At each end of the gantry's beam a foot plate is welded underneath. We want a piece that ties the foot to the beam at the front, where a direct weld is awkward.

The beam is a square tube of 160 mm with outside corners of 12 mm radius. The foot is 170 mm wide along the beam and 12 mm thick, and its front edge is flush with the beam's front face. Taking the foot's middle as datum, the beam ends 85 mm outboard, and a linear guide on the front face ends 88 mm inboard. The guide must stay untouched.

When the gantry starts hard, the joint carries 1,000 N fore and aft, acting 92 mm above the foot's underside. 120 pieces a year, painted with the beam.

The rounded corner is the problem. Between the foot's edge and the flat of the beam's face lies a groove 12 mm high, which a fillet weld would have to fill. A flat plate over the front bridges it.

I make it 170 wide, like the foot, so it ends flush with the beam and stays 3 mm short of the guide. It is 47 high: 6 mm laps over the foot's edge, 12 mm spans the corner, and 29 mm lies on the flat face, with a straight edge to weld along.

The foot needs such a place too. A cheek of 53 mm, over the foot's whole edge, is flush with the foot below and at both ends, so a fillet has no step to lie in, and a bead along the bottom stands proud of the underside on which the foot seats. So the lower edge sits 6 mm above the foot's underside: that bares 6 mm of the foot's edge for a 4 mm fillet, which ends 2 mm short of the underside.

The load is 1,000 N x 92 mm = 92 N m. Over the foot's 160 mm depth that pulls the cheek with about 580 N, less than 1 MPa in a section of 170 x 4. So 4 mm S235 is ample. It is laser cut with 1 mm corners and has no holes.

The model, in build123d:

```python
"""Beam cheek, drawn lying flat: x runs along the beam from the foot's middle, y up from the foot's underside, z forward from the beam's face."""

from build123d import *

PX = (1, 0, 0)
PY = (0, 1, 0)
PZ = (0, 0, 1)
EDGE_BREAK = 0.3  # on the cut edges of large pieces that a hand meets, taken off with a belt file before coating
LEG_W = 170
CHEEK_H = 47
FOOT_BARE = 6  # of the foot's edge, left free below the cheek for a 4 mm fillet
CHEEK_T = 4


def at(x=0, y=0, z=0, up=PZ, right=None):
    """A place whose z axis points along up, and whose x axis along right."""
    return Location(Plane((x, y, z), right or (PY if abs(up[0]) > 0.9 else PX), up))


def around(size):
    return -size / 2, size / 2


def rod(d, starts, way, length, mode=Mode.ADD):
    with Locations(*[at(*start, up=way) for start in starts]):
        Cylinder(d / 2, length, align=(Align.CENTER, Align.CENTER, Align.MIN), mode=mode)


def holes(d, starts, way, depth):
    rod(d, starts, way, depth, Mode.SUBTRACT)


def through(d, points, thickness):
    """Holes through a plate that lies on z = 0."""
    holes(d, [(x, y, 0) for x, y in points], PZ, thickness)


def break_edges(piece):
    """Chamfers the edges of a plate's two faces, or of a tube's two ends."""
    ends = piece.faces().filter_by(Axis.Z).sort_by(Axis.Z)
    chamfer(ends[0].edges() + ends[-1].edges(), EDGE_BREAK)


def outline(points, radius=0, plane=Plane.XY):
    """A polygon; a point's third number rounds that corner."""
    with BuildSketch() as sketch:
        with BuildLine():
            Polyline(*[p[:2] for p in points], close=True)
        make_face()
        for x, y, *r in points:
            if r := r[0] if r else radius:
                fillet(sketch.vertices().sort_by_distance((x, y, 0))[0], r)
    return plane * sketch.sketch


def panel(x, y, radius=0, z=0):
    """A rectangle between two x and two y."""
    return outline([(x[0], y[0]), (x[1], y[0]), (x[1], y[1]), (x[0], y[1])], radius, Plane.XY.offset(z))


x = around(LEG_W)
y = (FOOT_BARE, FOOT_BARE + CHEEK_H)
t = CHEEK_T
radius = 1
drill = ()
broken = False

with BuildPart() as plate:
    extrude(panel(x, y, radius), amount=t)
    if broken:
        break_edges(plate)
    for d, points in drill:
        through(d, points, t)

result = plate.part
```
